Floor plate of a spraying drone's front frame. It ties the two front arm roots together and carries the front legs.

- Datum: centreline x = 0; y forward from the rotors' centre.
- Arm roots stand on top, with M5 threads at (±126, 140.5), (±143, 140.5) and (±135, 188).
- Leg sockets, 30 mm across, seat underneath at (±113.8, 205.2). Each takes two M5 screws from above, at (±120.2, 202.4) and (±107.4, 208.0).
- The lower tray takes M3 screws at (±95, 160) and (±38, 312); the upper cover at (±126, 256) and (±61, 326).
- A 54 × 34 mm power module is stuck on top at (−28, 262).
- Cables pass through to the pump and camera below.
- Room ahead of the roots: x = ±137, y up to 343, less the front corners, which the lower tray cuts off from (±137, 254) to (±64, 343).
- Loads: 1.9 kN pull between the roots; on landing 441 N and about 32 N m at each leg.
- Spray mist. 400 a year.

A flat plate does all of this, so I laser cut it from 6 mm 6061-T6, drill and tap the M3 holes, and anodise it. Six millimetres also gives twelve turns of M3 thread, so the tray and cover screws need no nuts.

Five windows let the cables through and save mass. Behind the two large ones a 17 mm strip remains next to the roots. Even if it carried the whole 1.9 kN alone, it would see 1,900 / (17 × 6) = 19 MPa. Ahead of them a solid band, 54 mm deep, seats the power module.

The plate widens to about 345 mm at its rear ears, to reach the outer root screws, and tapers toward the nose. Its front corners keep 1 mm clear of the lower tray, which narrows downward.

The place beside each leg sets the thickness. Only about 38 mm of plate lies between the window and the outer edge there. If it took the leg's 32 N m alone, a 3 mm plate would see 32,000 / (38 × 3² / 6) ≈ 560 MPa, twice the alloy's yield, and such a landing would bend it. At 6 mm the same sum gives 32,000 / (38 × 6² / 6) ≈ 140 MPa, half the yield, for about 250 g more. The roots fix the top face, so the extra 3 mm goes underneath: I ask the designers of the leg sockets and the lower tray to set their seats 3 mm lower, with the screws where they are. The M5 screws are 16 mm long, which puts 10 mm of them into the roots and the sockets.

The model, in FreeCAD:

```python
"""Front lower deck. The nose points to -Y, so the brief's forward y is negative here; z = 0 is the underside."""

import math
import FreeCAD as App
import Part
from FreeCAD import Vector


def sin(angle):
    return math.sin(math.radians(angle))


def cos(angle):
    return math.cos(math.radians(angle))


def tan(angle):
    return math.tan(math.radians(angle))


UP = Vector(0, 0, 1)
BOTH = (1, -1)
CLEAR = {5: 5.5}


def mirrored(half):
    """A whole outline from its right half."""
    return [*half, *((-p[0], *p[1:]) for p in reversed(half))]


def rounded(points):
    """The face inside corners (x, y, radius)."""
    corners, turns, edges = [Vector(x, y, 0) for x, y, _ in points], [], []
    for k, corner in enumerate(corners):
        radius = points[k][2]
        back = (corners[k - 1] - corner).normalize()
        on = (corners[(k + 1) % len(corners)] - corner).normalize()
        half = math.degrees(back.getAngle(on)) / 2
        reach = radius / tan(half)
        middle = corner + (back + on).normalize() * (radius / sin(half) - radius)
        turns.append((corner + back * reach, middle, corner + on * reach))
    for this, following in zip(turns, turns[1:] + turns[:1]):
        edges.append(Part.Arc(*this).toShape())
        edges.append(Part.LineSegment(this[-1], following[0]).toShape())
    return Part.Face(Part.Wire(edges))


FRAME_Z = 386
ARM_STEP = 30.5  # the front arms lie this much lower
FRONT_Z = FRAME_Z - ARM_STEP
PIVOT_X, PIVOT_Y, PIVOT_OFFSET = 182, 142, 30  # fold axes, and their distance from the arm's axis
ROOT_BACK_Y = 135  # the backs of the hinge roots
ARM_ANGLE = 51.5

# The open front right arm: the origin lies on its axis abreast of the pivot, X points to the rotor, Z up.
ARM = App.Placement(
    Vector(PIVOT_X - PIVOT_OFFSET * cos(ARM_ANGLE), -(PIVOT_Y + PIVOT_OFFSET * sin(ARM_ANGLE)), FRONT_Z),
    App.Rotation(UP, ARM_ANGLE - 90),
)

DECK_T, FRONT_FLOOR_T, ROOT_H = 3, 6, 50  # the lower decks are thicker: narrow strips of them carry the legs
FRONT_DECK_Z = FRONT_Z - ROOT_H / 2 - DECK_T  # underside of a 3 mm deck; the front floor reaches 3 lower, and its leg screws keep their places
CANOPY_WELLS = [(s * x, y) for x, y in ((126, -256), (61, -326)) for s in BOTH]
NOSE_WELLS = [(s * x, y) for x, y in ((95, -160), (38, -312)) for s in BOTH]
SKID_D = 25
SKID_X = 174
SKID_SPLAY = 10
SKID_TOE = 1.3
SKID_FRONT = -327.4  # the front bend, along the skid
LEG_RAKE = 20.7
LEG_SCREW_OFFSET = 7


def leg_screws(side):
    """The screws on both sides of the middle of a front leg's seat on the lower deck."""
    along = Vector(side * sin(SKID_TOE), cos(SKID_TOE), 0)
    up = Vector(-side * cos(SKID_TOE) * sin(SKID_SPLAY), sin(SKID_TOE) * sin(SKID_SPLAY), cos(SKID_SPLAY))
    knee = Vector(side * SKID_X, 0, SKID_D / 2) + along * SKID_FRONT
    way = up * cos(LEG_RAKE) + along * sin(LEG_RAKE)  # up along the leg
    seat = knee + way * ((FRONT_DECK_Z - knee.z) / way.z)
    level = way.cross(UP).normalize()
    return [seat + level * (s * LEG_SCREW_OFFSET) for s in BOTH]


ROOT_FACE = 7
FAIRING_BACK = -10
FAIRING_X = 141.5
ROOT_SIDE_Y = -ARM.multVec(Vector(ROOT_FACE, -PIVOT_OFFSET, 0)).y
DECK_SCREWS = [(126, 140.5), (143, 140.5), (135, 188)]


def face_line(x_arm, x=None, y=None):
    """The point in the frame's plan, at that x or y, of a line parallel to the root's face."""
    run = x_arm - ARM.inverse().multVec(Vector(0, 0, 0)).x
    if y is None:
        return (x, (run - x * sin(ARM_ANGLE)) / cos(ARM_ANGLE))
    return ((run - y * cos(ARM_ANGLE)) / sin(ARM_ANGLE), y)


DECK_SIDE, DECK_EDGE = FAIRING_X - 0.5, FAIRING_BACK - 0.5
DECK_EAR = [(*face_line(DECK_EDGE, y=ROOT_BACK_Y), 1.5), (*face_line(DECK_EDGE, DECK_SIDE), 1), (DECK_SIDE, ROOT_SIDE_Y, 2)]


def both_sides(windows):
    return [*windows, *([(-p[0], *p[1:]) for p in window] for window in windows)]


def forward(points):
    return [(p[0], -p[1], *p[2:]) for p in points]


outline = mirrored(forward([*DECK_EAR, (134, ROOT_SIDE_Y, 2), (134, 256, 8), (66, 333, 8)]))
windows = both_sides([
    forward([(10, 152, 6), (80, 152, 6), (80, 172, 4), (100, 180, 4), (100, 190, 4), (88, 232, 6), (10, 232, 6)]),
    forward([(62, 244, 6), (112, 238, 6), (112, 262, 6), (62, 312, 4)]),
]) + [forward([(-24, 286, 5), (24, 286, 5), (24, 322, 5), (-24, 322, 5)])]
bores = [
    *((s * x, -y, CLEAR[5]) for x, y in DECK_SCREWS for s in BOTH),
    *((x, y, 3) for x, y in CANOPY_WELLS + NOSE_WELLS),  # tapped M3
    *((p.x, p.y, CLEAR[5]) for side in BOTH for p in leg_screws(side)),
]

thickness = Vector(0, 0, FRONT_FLOOR_T)
deck = rounded(outline).extrude(thickness)
cutters = [rounded(window).extrude(thickness) for window in windows]
cutters += [Part.makeCylinder(d / 2, FRONT_FLOOR_T, Vector(x, y, 0)) for x, y, d in bores]

result = deck.cut(cutters)
Part.show(result)
```
